Upper jaw of a robot gripper for shallow boxes. An actuator lifts and lowers it; a linear guide keeps it level. Origin: the actuator rod's axis, at the height of the jaw's pad seat.

- Rubber pad under the jaw, 14 mm wide, from 46 to 122 mm ahead.
- Rod: 10 mm, upright, its end 20 mm below the origin, with an M5 thread.
- Guide block: four M3 threads on a 20 mm square, centred 43 mm behind and 48 mm down; its face is upright, 7 mm to one side.
- Between rod and guide is a wall, 18 to 25 mm behind, with a slot 16 mm wide from 43 mm below to 30 mm above.
- A shelf lies 44 mm down, from the wall forward.
- Stroke: 35 mm up, 10 mm down.
- Height over the pad: 13 mm at most.
- Force: 100 N, 200 N peak, anywhere on the pad.
- 200 a year.

One piece has to join pad, rod and guide, so I mill it from 14 mm 6061-T6 plate, nearly all from one side. The plate's thickness suits the pad's width and passes the slot with 1 mm a side.

The worst push is 200 N at the pad's tip, 122 mm from the rod: 24 N m. The tail carries that to the guide, so the rod only pushes and pulls. The tail is thinned to 9 mm and has four 3.4 mm holes for the block.

Over the box the finger is 10 mm deep, inside the 13 mm allowed. Its weakest section is at the pad's root, 76 mm from the tip: 200 × 76 / (14 × 9.9² / 6) = 66 MPa, about a quarter of the yield strength.

The rod enters a socket 10.1 mm wide and 10 mm deep, which lines it up. One M5 screw from above, its head sunk, holds it. The underside lies 30 mm down, so at full stroke 4 mm remain above the shelf.

The part in CadQuery (millimetres):

```python
"""Clamp finger. The brief's origin lies at x = -188, y = 0, z = -14; ahead is -X, up is +Z, and the guide block is on the -Y side."""

import cadquery as cq

CLEAR = {3: 3.4, 5: 5.5}  # ISO 273
SINK = {5: 10}
ROD_X = -188
FINGER_FACE = -14
FINGER_THICKNESS, ROD_DIAMETER, ROD_TOP = 14, 10, -34
GUIDE_X = -145
GUIDE_Z = -62
TAIL_X, TAIL_Z, TAIL_FACE = (GUIDE_X - 15, GUIDE_X + 15), (GUIDE_Z - 15, GUIDE_Z + 15), 2
# corners (x, z, radius)
FINGER_OUTLINE = [(-312, FINGER_FACE, 2), (-230, FINGER_FACE, 8), (-202, -44, 4), (TAIL_X[0], -44, 3.5), (TAIL_X[0], TAIL_Z[0], 2),
    (TAIL_X[1], TAIL_Z[0], 2), (TAIL_X[1], TAIL_Z[1], 2), (-150, -25, 8), (-196, -18, 20), (-224, -4, 30), (-312, -5, 3)]


def drill(diameter, start, end):
    """A round cutter on the rod's axis, from one level up to another."""
    return cq.Workplane("XY", origin=(ROD_X, 0, start)).circle(diameter / 2).extrude(end - start)


finger = (
    cq.Workplane("XZ")
    .polyline([(x, z) for x, z, radius in FINGER_OUTLINE])
    .close()
    .extrude(FINGER_THICKNESS / 2, both=True)
)
for x, z, radius in FINGER_OUTLINE:
    finger = finger.edges("|Y").edges(cq.selectors.NearestToPointSelector((x, 0, z))).fillet(radius)

# tail
tail = (
    cq.Workplane("XY")
    .box(TAIL_X[1] - TAIL_X[0] + 18, FINGER_THICKNESS / 2 - TAIL_FACE, TAIL_Z[1] - TAIL_Z[0] + 8, centered=False)
    .translate((TAIL_X[0] - 9, TAIL_FACE, TAIL_Z[0] - 9))
)

# block screws
block_screws = (
    cq.Workplane("XZ", origin=(GUIDE_X, 0, GUIDE_Z))
    .rarray(20, 20, 2, 2)
    .circle(CLEAR[3] / 2)
    .extrude(FINGER_THICKNESS / 2, both=True)
)

result = (
    finger
    .cut(tail)
    .cut(block_screws)
    .cut(drill(CLEAR[5], -44, -19))  # screw
    .cut(drill(ROD_DIAMETER + 0.1, -44, ROD_TOP))  # rod socket
    .cut(drill(SINK[5], -27, -18))  # screw head
)
```
